Four heavy battery blocks ride on a sliding drawer in a tracked robot. This part keeps their feet in place on the drawer's floor and ties the drawer to its door. The datum is the pack's centre, on top of the floor; x runs toward the door.

- Blocks: 138 (x) × 229 (y), 17.5 kg each, centred at x ±75 and ±225.
- Floor: 260 wide, its front edge at x 306. Ten M5 screws come up through it at x 0, ±150 and ±300, y ±113.
- The drawer's rails have lips over the floor's edges, from y ±125 outward and 1 to 6 mm above the floor; the drawer slides under them with 1 mm of play to each side.
- Two M6 tie rods stand at x ±150, y 0, and hold the blocks down.
- The door's back is at x 306; four M5 screws come through it at y ±30 and ±95, 5 mm above the floor.
- Slopes to 35 degrees. 40 a year.

On a 35 degree slope the four blocks push along the floor with 70 × 9.81 × 0.574 = 394 N, so what they need is a low fence. I cut one from 10 mm 6061 plate: 612 × 246 with four windows. Laser cutting makes all the pockets in one pass, with no welding to pull them out of square.

Each window is 139 × 230, half a millimetre clear of its block on every side, so a block drops in by hand and can't walk. The webs between windows are 11 mm wide. They and the end strips carry the floor's M5 threads, and two of them the tie rods' M6 threads.

The plate's thickness is set by its front edge, where the door's M5 screws enter at half height and leave 2.5 mm of metal above and below. The front web is 11.5 mm deep, over two diameters of thread. It sits inside the closed hull and stays bare.

CAD program (FreeCAD, mm):

```python
"""Battery frame. On the pan, the drawer's floor, it keeps the four blocks in their places and takes the tie rods and the door.

The origin is the robot's: the pack's centre on top of the floor lies at x = -42, y = 0, z = 126.
"""

import FreeCAD as App
import Part
from FreeCAD import Vector

SIDES = (-1, 1)  # rear, front


def grid(us, vs):
    return [(u, v) for u in us for v in vs]


def rounded_box(u0, u1, v0, v1, low, high, r):
    """A box with its upright edges rounded."""
    box = Part.makeBox(u1 - u0, v1 - v0, high - low, Vector(u0, v0, low))
    return box.makeFillet(r, [e for e in box.Edges if abs(e.tangentAt(e.FirstParameter).z) > 0.99])


def pegs(places, d, length, direction):
    """A cylinder from each place, along direction."""
    return [Part.makeCylinder(d / 2, length, at, direction) for at in places]


BATTERY = (138, 229, 208)
RAIL_TOP = 117
SKID_T = 5
PAN_T = 4
FRAME_T = 10
PAN_TOP = RAIL_TOP + SKID_T + PAN_T
PACK_X, PACK_PITCH, PACK_HALF = -42, 150, (306, 123)
PACK_REAR = PACK_X - PACK_HALF[0]
PACK_FRONT = PACK_X + PACK_HALF[0]
BATTERIES = [PACK_X + PACK_PITCH * (k - 1.5) for k in range(4)]
BATTERY_TIES = [Vector(PACK_X + s * PACK_PITCH, 0, PAN_TOP) for s in SIDES]
SKID_HOLES, SKID_SCREW_Y = [k * PACK_PITCH for k in range(-2, 3)], 113
FRAME_SCREWS = [Vector(PACK_X + u, v, PAN_TOP) for u, v in grid(SKID_HOLES, (-SKID_SCREW_Y, SKID_SCREW_Y))]
DRAWER_SCREWS = [Vector(PACK_FRONT, v, PAN_TOP + FRAME_T / 2) for v in (-95, -30, 30, 95)]

x, y = BATTERY[0] / 2 + 0.5, BATTERY[1] / 2 + 0.5
frame = rounded_box(PACK_REAR, PACK_FRONT, -PACK_HALF[1], PACK_HALF[1], PAN_TOP, PAN_TOP + FRAME_T, 4)
cuts = [rounded_box(at - x, at + x, -y, y, PAN_TOP, PAN_TOP + FRAME_T, 5) for at in BATTERIES]
cuts += pegs(BATTERY_TIES, 6, FRAME_T, Vector(0, 0, 1))
cuts += pegs(FRAME_SCREWS, 5, FRAME_T, Vector(0, 0, 1))
cuts += pegs(DRAWER_SCREWS, 5, PACK_FRONT - BATTERIES[-1] - x, Vector(-1, 0, 0))

result = frame.cut(cuts).removeSplitter()
Part.show(result)
```
